- Carries a thumb-sized action camera on a quadcopter and tilts from 0 to 35 degrees up.
- Datum: the tilt axis, which runs crosswise; x forward, y left, z up.
- Camera: 16 g, body 55 mm across, 22 high and 12.5 deep, with a lens block on its front at the right-hand end. It goes in and out by hand and mustn't fly out in a crash.
- It stands in a stiff fork with a slot 6.8 mm wide. The cheeks are rounded at 4.2 mm about the axis, and the slot's floor lies at z = -5. An M2 screw on the axis squeezes the cheeks together.
- Nothing may stand higher than z = 38.
- At full throttle the camera pulls with up to 1.2 N.
- Annual need: 5,000.

Gripping a smooth camera without a latch calls for something that stretches, so I mould it in TPU. A sleeve with walls of about 1.2 mm measures 21.2 x 12 mm inside where the camera enters, 4 % under its body. The draft eases that toward the left, and two small ribs inside the front wall grip a camera that comes out small.

The sleeve is only 16.5 mm long, so that the lens block stays free. To its right a shallow tray backs the camera. The tray bends away while the camera slides in, then springs back and shuts the lens block in against the notched end of the sleeve. A 17.5 mm port opens the tray behind the lens.

Underneath, a lug as wide as the slot takes the screw. Two flats on it, 5 mm from the axis and 35 degrees apart, meet the slot's floor in turn and are the stops. I core the lug out under the sleeve, since a thick lump there would sink. The top stays within 30 mm of the axis.

CAD program (FreeCAD, mm):

```python
"""Holder. A sleeve round the camera's body and a tray behind its lens. The tray is bent back while the camera slides in from the right, and then
shuts the lens block in against the sleeve. The lug's flat toe and heel are the tilt's stops."""

import math
import FreeCAD as App
import Part
from FreeCAD import Vector

M2_CLEAR = 2.2
TPU_DRAFT = 0.6
PIVOT_H = 8
HOLDER_TILT = 35
HOLDER_WALL, HOLDER_BACK, HOLDER_FLOOR, HOLDER_L, HOLDER_H = 1.4, -4.5, 4.6, 14.8, 24
HOLDER_LEFT, HOLDER_RIGHT, TRAY_RIGHT, TRAY_DEPTH = 7.7, -8.8, -28.5, 4.2
FRONT_R, BACK_R, TRAY_R, LENS_Y, LENS_R = 4.5, 2, 9, -2, 6.5
PORT_D, PORT_Y, PORT_RING_D, PORT_RING_T = 17.5, -16, 19.5, 0.3
GRIP_R, GRIP_H, GRIP_L, GRIP_PITCH = 0.8, 0.4, 6, 8  # two ribs inside the front wall grip a camera that comes out small
LUG_W, LUG_TOE, LUG_HEEL, LUG_FLAT = 6.8, 4.5, 5, 1
CORE_X, CORE_L, CORE_H = 0.8, 5.4, 2  # the lug is cored out under the sleeve
FOOT_T = 3


def turned(x, y, angle):
    a = math.radians(angle)
    return x * math.cos(a) - y * math.sin(a), x * math.sin(a) + y * math.cos(a)


def outline(corners, place=App.Placement(), inset=0):
    """A wire round convex corners (x, y, radius), drawn in by inset."""
    points = [Vector(x, y, 0) for x, y, _ in corners]
    bends = []
    for i, (_, _, r) in enumerate(corners):
        to_last = (points[i - 1] - points[i]).normalize()
        to_next = (points[(i + 1) % len(points)] - points[i]).normalize()
        middle = (to_last + to_next).normalize()
        half = to_last.getAngle(middle)
        corner = points[i] + middle * (inset / math.sin(half))
        if r:
            r -= inset
            reach = r / math.tan(half)
            bends.append((corner + to_last * reach, corner + middle * (r / math.sin(half) - r), corner + to_next * reach))
        else:
            bends.append((corner,))
    edges = []
    for i, bend in enumerate(bends):
        if len(bend) == 3:
            edges.append(Part.Arc(*bend).toShape())
        edges.append(Part.LineSegment(bend[-1], bends[(i + 1) % len(bends)][0]).toShape())
    wire = Part.Wire(edges)
    wire.Placement = place
    return wire


def drafted(corners, start, end, taper=TPU_DRAFT):
    """A solid from corners (x, z, radius) at y = start, which narrows by taper towards y = end."""
    turn = App.Rotation(Vector(1, 0, 0), 90)
    inset = abs(end - start) * math.tan(math.radians(taper))
    first = outline(corners, App.Placement(Vector(0, start, 0), turn))
    last = outline(corners, App.Placement(Vector(0, end, 0), turn), inset)
    return Part.makeLoft([first, last], True, True)


def along_x(corners, start, end):
    """A solid with corners (y, z, radius) from x = start to x = end."""
    place = App.Placement(Vector(start, 0, 0), App.Rotation(Vector(1, 1, 1), 120))
    return Part.Face(outline(corners, place)).extrude(Vector(end - start, 0, 0))


def sleeve_corners(inset, back_r):
    back, front, low, high = HOLDER_BACK + inset, HOLDER_BACK + HOLDER_L - inset, HOLDER_FLOOR + inset, HOLDER_FLOOR + HOLDER_H - inset
    return [(back, low, back_r), (front, low, FRONT_R - inset), (front, high, FRONT_R - inset), (back, high, back_r)]


def sleeve_inside():
    """The room for the camera's body, which widens to the left."""
    return drafted(sleeve_corners(HOLDER_WALL, BACK_R - HOLDER_WALL), HOLDER_RIGHT, HOLDER_LEFT, -TPU_DRAFT)


def tray_inside(reach):
    """The tray's hollow, its port with a shallow ring, and the notch for the lens block, from the back to x = reach."""
    wall, low, high = HOLDER_WALL, HOLDER_FLOOR, HOLDER_FLOOR + HOLDER_H
    floor, notch = HOLDER_BACK + wall, HOLDER_BACK + HOLDER_L - FRONT_R / 2
    tray = [(TRAY_RIGHT + wall, low + wall, TRAY_R - wall), (HOLDER_RIGHT, low + wall, 0), (HOLDER_RIGHT, high - wall, 0), (TRAY_RIGHT + wall, high - wall, TRAY_R - wall)]
    lens = [(PORT_Y, low + wall / 2, 0), (LENS_Y, low + wall / 2, LENS_R), (LENS_Y, high - wall / 2, LENS_R), (PORT_Y, high - wall / 2, 0)]
    room = along_x(tray, floor, reach)
    floor_edges = [e for e in room.Edges if e.CenterOfMass.x < floor + 0.01]
    room = room.makeFillet(BACK_R - wall, sorted(floor_edges, key=lambda e: e.CenterOfMass.y)[:-1])
    parts = [along_x(lens, notch, reach)]
    for start, d in ((HOLDER_BACK, PORT_D), (floor - PORT_RING_T, PORT_RING_D)):
        parts.append(Part.makeCylinder(d / 2, reach - start, Vector(start, PORT_Y, (low + high) / 2), Vector(1, 0, 0)))
    return room.multiFuse(parts).removeSplitter()


front, rim, ground = HOLDER_BACK + HOLDER_L, HOLDER_BACK + TRAY_DEPTH, FOOT_T - PIVOT_H
lean = (HOLDER_RIGHT - TRAY_RIGHT) * math.tan(math.radians(TPU_DRAFT))
heel = [(*turned(-x, ground, -HOLDER_TILT), 0) for x in (LUG_HEEL, LUG_FLAT)]
top = HOLDER_FLOOR + HOLDER_WALL / 2
lug = [(HOLDER_BACK + BACK_R, top, 0), *heel, (LUG_FLAT, ground, 0), (LUG_TOE, ground, 0), (LUG_TOE + 1.5, top, 0)]

# the sleeve's right part and the tray
holder = drafted(sleeve_corners(0, 0), 0, TRAY_RIGHT)
over_tray = outline([(rim, HOLDER_RIGHT, 0), (rim - lean, TRAY_RIGHT, 0), (front, TRAY_RIGHT, 0), (front, HOLDER_RIGHT, 0)])
holder = holder.cut(Part.Face(over_tray).extrude(Vector(0, 0, 2 * HOLDER_H)))
holder = holder.makeFillet(TRAY_R, [e for e in holder.Edges if e.CenterOfMass.y < TRAY_RIGHT + 0.01 and e.BoundBox.XLength > e.BoundBox.ZLength])
back_face = min(holder.Faces, key=lambda f: f.CenterOfMass.x)
holder = holder.makeFillet(BACK_R, sorted(back_face.Edges, key=lambda e: e.CenterOfMass.y)[:-1])

# the sleeve's left part
holder = holder.fuse(drafted(sleeve_corners(0, BACK_R), 0, HOLDER_LEFT)).removeSplitter()

# the lug and its core
for side in (-1, 1):
    holder = holder.fuse(drafted(lug, 0, side * LUG_W / 2)).removeSplitter()
core_z = HOLDER_FLOOR - CORE_H / 2 - 0.1
core = [(CORE_X + i * CORE_L / 2, core_z + j * CORE_H / 2, 0.7) for i, j in ((-1, -1), (1, -1), (1, 1), (-1, 1))]
for side in (-1, 1):
    holder = holder.cut(drafted(core, 0, side * LUG_W / 2, -TPU_DRAFT))

holder = holder.cut([sleeve_inside(), tray_inside(front)])

rib = Part.makeCylinder(GRIP_R, GRIP_L, Vector(0, -GRIP_L / 2, 0), Vector(0, 1, 0))
rib = rib.makeFillet(GRIP_R - 0.1, [e for e in rib.Edges if isinstance(e.Curve, Part.Circle)])
for side in (-1, 1):
    holder = holder.fuse(rib.translated(Vector(front - HOLDER_WALL - GRIP_H + GRIP_R, (HOLDER_LEFT + LENS_Y) / 2, HOLDER_FLOOR + (HOLDER_H + side * GRIP_PITCH) / 2)))

holder = holder.cut(Part.makeCylinder(M2_CLEAR / 2, LUG_W + 2, Vector(0, -LUG_W / 2 - 1, 0), Vector(0, 1, 0)))

result = holder.removeSplitter()
Part.show(result)
```
